Each telescopic mast, 60 a year, has a bottom plate in its first moving tube, through which a lift nut raises the tube. It is your part. Use the mast's axis as datum, with z = 0 on the plate's underside.

The tube is 138 × 122 mm outside and 131 × 115 mm inside at the middle of its sides. It slides on from above and is held by M4 screws, front and rear, at x = ±16 and z = 6. The nut stands at x = −14. Its 45 mm body passes up through the plate, and its 63 mm flange bears from below with four M3 screws on a 54 mm circle. A fixed cable duct, 16 × 76 mm, centred at x = 38.5, runs through the plate over the whole stroke and must never be touched. The nut passes up to 600 N along the mast and 1 N·m of friction torque.

The plate has to join a nut and a tube that aren't concentric, and let a duct through. I mill it from 12 mm 6061 plate; at 60 a year every hole comes from one program without tooling.

It measures 130.4 × 114.6 mm, 0.3 and 0.2 mm a side under the tube's inside. The upper edge has a 1 mm chamfer, because the tube comes from above. At 12 mm thick, the M4 threads sit in the middle of the edge, 7 mm deep. The nut pushes 14 mm off the axis, so the two screws at x = −16 carry 600 × 30 / 32 = 563 N, or 281 N each, and the two at x = 16 only 19 N each. Over an M4's core of 7.75 mm² 281 N is 36 MPa in shear, which it bears easily.

The nut's hole is 45.1 mm, so the body centres there while the flange carries the load upward; the four M3 threads stop it turning.

The duct's opening is 20 × 80 mm, 2 mm clear all round. About 20 mm of metal remains between it and the nut, and over 16 mm to the plate's edges.

The part in build123d (millimetres):

```python
"""First floor."""

from math import cos, radians, sin
from build123d import *

SIDES = (-1, 1)
PITCH = {2: 0.4, 2.5: 0.45, 3: 0.5, 4: 0.7, 5: 0.8, 6: 1, 8: 1.25}  # ISO 261 coarse threads


def polar(r, angle):
    return r * cos(radians(angle)), r * sin(radians(angle))


def circle_of(r, count, first=0):
    return [polar(r, first + k * 360 / count) for k in range(count)]


TUBES = [(149, 133), (138, 122), (127, 111), (116, 100), (105, 89)]
TUBE_WALL = 2.5
FACET_DEPTH = 1
NUT_D = {1: 45, 2: 55, 3: 66, 4: 58}
NUT_FLANGE = 18
SPINDLE_X = -14
PLATE_T = 12
DUCT = (16, 76)
DUCT_R = 3
DUCT_X = 38.5
DUCT_PLAY = 2
PLUG_SCREW_X = 16
PLUG_PLAY = (0.3, 0.2)
PLUG_LEAD_IN = 1


def sink(d, depth):
    """A flat-bottomed hole at the current locations."""
    Cylinder(d / 2, depth, align=(Align.CENTER, Align.CENTER, Align.MAX), mode=Mode.SUBTRACT)


def tapped(size, depth):
    """A blind tapped hole at the current locations, drilled three pitches deeper than its thread."""
    sink(size, depth)
    sink(size - PITCH[size], depth + 3 * PITCH[size])


def facing(point, way, x_dir=None):
    """A place whose z points the given way."""
    return Location(Plane(point, x_dir=x_dir, z_dir=way))


def tube_faces(k, inset=0):
    """The middle of each side, with y pointing outward: rear, right, front, left."""
    return [Rot(0, 0, 90 * n) * Pos(0, TUBES[k][1 - n % 2] / 2 - inset) for n in range(4)]


def on_side(face, x, z, depth=0):
    return face * facing((x, -depth, z), (0, 1, 0), (1, 0, 0))


def plug_screws(k, z=PLATE_T / 2):
    return [on_side(face, s * PLUG_SCREW_X, z, FACET_DEPTH) for face in tube_faces(k)[::2] for s in SIDES]


def plug(k, z, nose=-1, end=None):
    """What fills the end of tube k (as far as x = end), with its four tapped holes, and a lead-in at its upper face or (nose 0) its lower."""
    w, d = (size - 2 * (TUBE_WALL + FACET_DEPTH + play) for size, play in zip(TUBES[k], PLUG_PLAY))
    with BuildPart() as filler:
        with BuildSketch():
            with Locations((-w / 2, 0)):
                RectangleRounded(w / 2 + (end or w / 2), d, 4, align=(Align.MIN, Align.CENTER))
        extrude(amount=PLATE_T)
        chamfer(filler.edges().group_by(Axis.Z)[nose], PLUG_LEAD_IN)
        with Locations(*[at * Pos(0, 0, -TUBE_WALL - PLUG_PLAY[1]) for at in plug_screws(k, z)]):
            tapped(4, 7)
    return filler.part


def nut_screws(k):
    return circle_of(NUT_D[k] / 2 + NUT_FLANGE / 4, 4, 45)


def duct_outline(grow=0):
    with BuildSketch() as outline:
        RectangleRounded(DUCT[0] + 2 * grow, DUCT[1] + 2 * grow, DUCT_R + grow)
    return outline.sketch


k = 1

with BuildPart() as floor:
    if k < 4:
        add(plug(k, PLATE_T / 2))
        extrude(duct_outline(DUCT_PLAY).moved(Pos(DUCT_X, 0)), amount=PLATE_T, mode=Mode.SUBTRACT)
    else:  # the narrowest floor ends short of the duct
        add(plug(k, PLATE_T / 2, end=DUCT_X - DUCT[0] / 2 - DUCT_PLAY))
    with Locations((SPINDLE_X, 0)):
        Hole(NUT_D[k] / 2 + 0.05)
        with Locations(*nut_screws(k)):
            Hole(1.5)

result = floor.part
```
